- Fixed half of a prosthetic wrist that the wearer turns by hand against friction. Made 150 times a year.
- Datum: wrist centre, X toward the hand.
- Forearm: 44.3 mm bore from X -7 back to -19.6, 49 mm outside. Four countersunk M3 x 6 screws at X -13.5, every 90 degrees, heads flush at radius 24.3.
- Hand's hub: 42 mm flange whose face lies at X 0; 16 mm journal through the middle.
- Between them: a plastic bush, 18.06 mm outside, with a 32 mm flange on the ring's rear face at X -8; and a friction ring, 42 / 31 mm, 1 mm thick, on its front face at X -1.
- Stop pin: 3 mm, on the hub at radius 11.8, reaching to X -3; it must travel 180 degrees.
- Behind X -8: a disc spring, a nut and a cable coil, 33.2 mm across.
- Loads: 5 N m bending, 2 N m friction.

Everything here is round and has to run true, so I turn the ring from 6061 bar: skirt and bush seat in one chucking, the front friction face in a second.

The bush sits in an 18 mm bore through a 7 mm web, which gives the journal length against the 5 N m of bending. The front face lies in a recess 43 mm wide and 0.5 mm deep that keeps the friction ring centred.

The skirt is 44 mm outside and 34 mm inside. Its 5 mm wall takes the radial M3 threads: a 6 mm screw with its head at radius 24.3 ends at 18.3, so it stays inside the metal and can't touch the cables.

A half-circle slot, 3.2 mm wide and 2.4 mm deep, stops the pin at both ends. It lies inside the friction ring's 31 mm bore. The 50 mm collar covers the forearm's end and has a 2.5 mm rounded edge.

CAD program (CadQuery, mm):

```python
"""Wrist ring. Z here is the brief's X, toward the hand, and the sizes named _X lie along it; the origin is the wrist centre."""

import math
import cadquery as cq

LEAD_IN = 0.3
STOP_SLOT_W = 3.2
COLLAR_D, COLLAR_X, COLLAR_EDGE = 50, (-7, -0.5), 2.5
SKIRT_D, SKIRT_BORE, SKIRT_X, WEB_X = 44, 34, -19, (-8, -1)
HUB_D = 42
HUB_SCREW_R = 11.8
WRIST_TRAVEL = 180
WRIST_BUSH_D = 18
RING_SCREW_X = -13.5
RING_SCREW_ANGLES = (45, 135, 225, 315)
WRIST_SLOT_DEPTH = 2.4


def polar(radius, angle):
    return radius * math.cos(math.radians(angle)), radius * math.sin(math.radians(angle))


def about(middle, width):
    return middle - width / 2, middle + width / 2


def rod(at, along, d, length):
    """A boss or a hole from a point along a direction."""
    return cq.Workplane(cq.Plane(origin=at, normal=along)).circle(d / 2).extrude(length)


def arc_slot(plane, radius, arc, width):
    inner, outer = about(radius, width)
    start, middle, end = arc[0], sum(arc) / 2, arc[1]
    return (
        plane.moveTo(*polar(outer, start))
        .threePointArc(polar(outer, middle), polar(outer, end))
        .tangentArcPoint(polar(inner, end), relative=False)
        .threePointArc(polar(inner, middle), polar(inner, start))
        .tangentArcPoint(polar(outer, start), relative=False)
        .close()
    )


SKIRT_OUTSIDE = [(SKIRT_D / 2 - 0.6, SKIRT_X), (SKIRT_D / 2, SKIRT_X + 0.6), (SKIRT_D / 2, COLLAR_X[0]), (COLLAR_D / 2, COLLAR_X[0])]
SKIRT_INSIDE = [(SKIRT_BORE / 2, SKIRT_X), (SKIRT_BORE / 2, WEB_X[0]), (WRIST_BUSH_D / 2 + LEAD_IN, WEB_X[0]), (WRIST_BUSH_D / 2, WEB_X[0] + LEAD_IN), (WRIST_BUSH_D / 2, WEB_X[1])]
RING_RECESS = [(HUB_D / 2 + 0.5, COLLAR_X[1]), (HUB_D / 2 + 0.5, WEB_X[1])]

ring = (
    cq.Workplane("XZ")
    .polyline([*SKIRT_INSIDE[::-1], *SKIRT_OUTSIDE, (COLLAR_D / 2, COLLAR_X[1]), *RING_RECESS])
    .close()
    .revolve(360, (0, 0, 0), (0, 1, 0))
    .faces(">Z")
    .edges(cq.selectors.RadiusNthSelector(-1))
    .fillet(COLLAR_EDGE)
)

web_top = cq.Workplane("XY").workplane(offset=WEB_X[1])
ring = ring.cut(arc_slot(web_top, HUB_SCREW_R, about(90, WRIST_TRAVEL), STOP_SLOT_W).extrude(-WRIST_SLOT_DEPTH))

for a in RING_SCREW_ANGLES:
    ring = ring.cut(rod((0, 0, RING_SCREW_X), (*polar(1, a), 0), 3, SKIRT_D))

result = ring
```
